Wanted: the last gear before the output of a small servo, and so the most heavily loaded one on its pin. The pin is fixed, steel, 1 mm. The gear stands on another gear's end, z = 0, under a ceiling at 5.25 mm, and needs 0.2 mm of end play.

Its two partners share an axis 4.2 mm away:
- Driving it: acetal pinion, 13 teeth, module 0.2, shift +0.2, from z = −0.35 to 2.0. Ratio 29:13; 9.8 N at stall.
- Driven by it: acetal output wheel, 23 teeth, module 0.25, shift −0.3, 6.1 mm across, from z = 2.05 to 5.0. Ratio 23:11; 19 N at stall.

The pressure angle is 25°, and each gear may float 0.2 mm. The cover leaves 6.4 mm round the lower part. It runs greased, in air that may be damp, and 200,000 are needed a year. This maker's tools fill a long acetal pinion only with about 0.6 mm of plastic under its teeth.

Nineteen newtons on a plastic tooth calls for a long face, so most of the height goes to the small end. Its teeth run from the wheel up to z = 5.0 and cover the full 2.95 mm of the output wheel.

Eleven teeth of module 0.25 leave 0.60 mm between the tooth roots and the 1.02 mm bore, which the mould can fill. The wheel has 29 teeth of module 0.2, is 6.12 mm across and 1.7 mm thick, and stays 0.35 mm below the output wheel.

I use acetal because damp air hardly weakens it, and injection moulding because teeth so close to a shoulder leave no run-out for a cutter. At stall, with all play taken up, I estimate 60 MPa at the wheel's roots against a yield of about 65. It should hold, but a crash may strip it, and the margin must be tested.

A plain ring 0.05 mm proud of the teeth meets the ceiling if the gear lifts.

The model, in build123d:

```python
"""Fourth gear."""

import math
from collections import namedtuple
from build123d import *

LOBE_WALL = 0.85
LOBE_TOP = 20.9
DECK = 12.3  # top of the gear deck
LOBE_CEILING = LOBE_TOP - LOBE_WALL
FIT = 0.02
SEAT_FIT = 0.01  # the plain ring stands this far inside the tooth roots
END_PLAY = 0.2  # over each stack of gears; four sizes at most set it, so it lies between 0.08 and 0.32
ROOM = 0.15  # between what must not meet when the case is screwed shut
LEAD_IN = 0.1
Mesh = namedtuple("Mesh", "module pinion wheel shift face centres")
AXLE_PITCH = 4.2  # from the output's axis to this gear's pin
MESHES = [
    Mesh(0.15, 9, 30, 0.1, 0.7, 2.925),
    Mesh(0.15, 10, 41, 0.1, 0.6, 3.825),
    Mesh(0.2, 11, 31, 0.3, 1.05, AXLE_PITCH),
    Mesh(0.2, 13, 29, 0.2, 1.7, AXLE_PITCH),
    Mesh(0.25, 11, 23, 0.1, 2.95, AXLE_PITCH),
]
PRESSURE_ANGLE, BACKLASH, ROOT_GAP = 25, 0.03, 0.04
WHEEL_GAP, THRUST_RING_H = END_PLAY + ROOM, 0.05  # a wheel that floats up still clears the next
GATES, GATE_DIMPLE_D, GATE_DIMPLE_DEPTH = 3, 0.75, 0.2  # the gate stubs lie sunk in a ring of dimples
MAIN_GATE_R = 1.6
STACK = [DECK + ROOM + sum(mesh.face + WHEEL_GAP for mesh in MESHES[1:k]) for k in range(1, len(MESHES))]
LEVELS = [STACK[1], *STACK]  # underside of each wheel; the first gear stands pinion down, its wheel level with the third
MAIN_PIN_D = 1
ON = (Align.CENTER, Align.CENTER, Align.MIN)
UNDER = (Align.CENTER, Align.CENTER, Align.MAX)


def polar(radius, degrees):
    return radius * math.cos(math.radians(degrees)), radius * math.sin(math.radians(degrees))


def mouth(d, size=LEAD_IN):
    """A lead-in chamfer at the current locations, for a hole of diameter d that opens up or down."""
    Cone(d / 2 + size, d / 2 - size, 2 * size, align=ON, mode=Mode.SUBTRACT)
    Cone(d / 2 - size, d / 2 + size, 2 * size, align=UNDER, mode=Mode.SUBTRACT)


def root_radius(module, teeth, shift):
    return module * (teeth / 2 - 1 + shift) - ROOT_GAP


def tip_radius(module, teeth, shift):
    return module * (teeth / 2 + 1 + shift)


def wheel_shift(mesh):
    """The wheel's shift makes up the centre distance."""
    return mesh.centres / mesh.module - (mesh.pinion + mesh.wheel) / 2 - mesh.shift


def gear_outline(module, teeth, shift, turn):
    """Involute teeth with round roots; the middle of one tooth lies at the angle turn."""
    pressure = math.radians(PRESSURE_ANGLE)
    base = module * teeth / 2 * math.cos(pressure)
    root, tip = root_radius(module, teeth, shift), tip_radius(module, teeth, shift)
    foot = max(base, root + 0.35 * module)
    flank = (foot, foot + 0.45 * (tip - foot), tip)
    step = 360 / teeth

    def half_tooth(radius):
        roll = math.acos(base / radius)
        at_pitch = (math.pi / 2 + 2 * shift * math.tan(pressure) - BACKLASH / module / 2) / teeth
        return math.degrees(at_pitch + math.tan(pressure) - pressure - math.tan(roll) + roll)

    rising = [polar(r, -half_tooth(r)) for r in flank]
    falling = [polar(r, half_tooth(r)) for r in reversed(flank)]
    with BuildLine() as tooth:
        ThreePointArc(*rising)
        Line(rising[-1], falling[0])
        ThreePointArc(*falling)
        ThreePointArc(falling[-1], polar(root, step / 2), polar(foot, step - half_tooth(foot)))
    with BuildSketch() as gear:
        make_face([edge.rotate(Axis.Z, turn + k * step) for k in range(teeth) for edge in tooth.edges()])
    return gear.sketch


def pinion_outline(mesh, toward):
    """The pinion of a mesh, with a tooth toward its wheel."""
    return gear_outline(mesh.module, mesh.pinion, mesh.shift, toward)


def wheel_outline(mesh, toward):
    """The wheel of a mesh, with a gap toward its pinion."""
    return gear_outline(mesh.module, mesh.wheel, wheel_shift(mesh), toward + 180 / mesh.wheel)


def gate_dimples(radius):
    """A ring of dimples in the face at z = 0, each deeper than the stub of its gate."""
    with PolarLocations(radius, GATES):
        Cone(GATE_DIMPLE_D / 2, (GATE_DIMPLE_D - GATE_DIMPLE_DEPTH) / 2, GATE_DIMPLE_DEPTH, align=ON, mode=Mode.SUBTRACT)


stage = 3
axle_d = MAIN_PIN_D
driven_from = 180
drives_to = 180
height = LOBE_CEILING - END_PLAY - LEVELS[3]
gate_radius = MAIN_GATE_R

driven, driving = MESHES[stage], MESHES[stage + 1]
with BuildPart() as gear:
    extrude(wheel_outline(driven, driven_from), amount=driven.face)
    extrude(pinion_outline(driving, drives_to), amount=height - THRUST_RING_H)
    Cylinder(root_radius(driving.module, driving.pinion, driving.shift) - SEAT_FIT, height, align=ON)
    Cylinder((axle_d + FIT) / 2, height, align=ON, mode=Mode.SUBTRACT)
    mouth(axle_d + FIT)
    gate_dimples(gate_radius)

result = gear.part
```
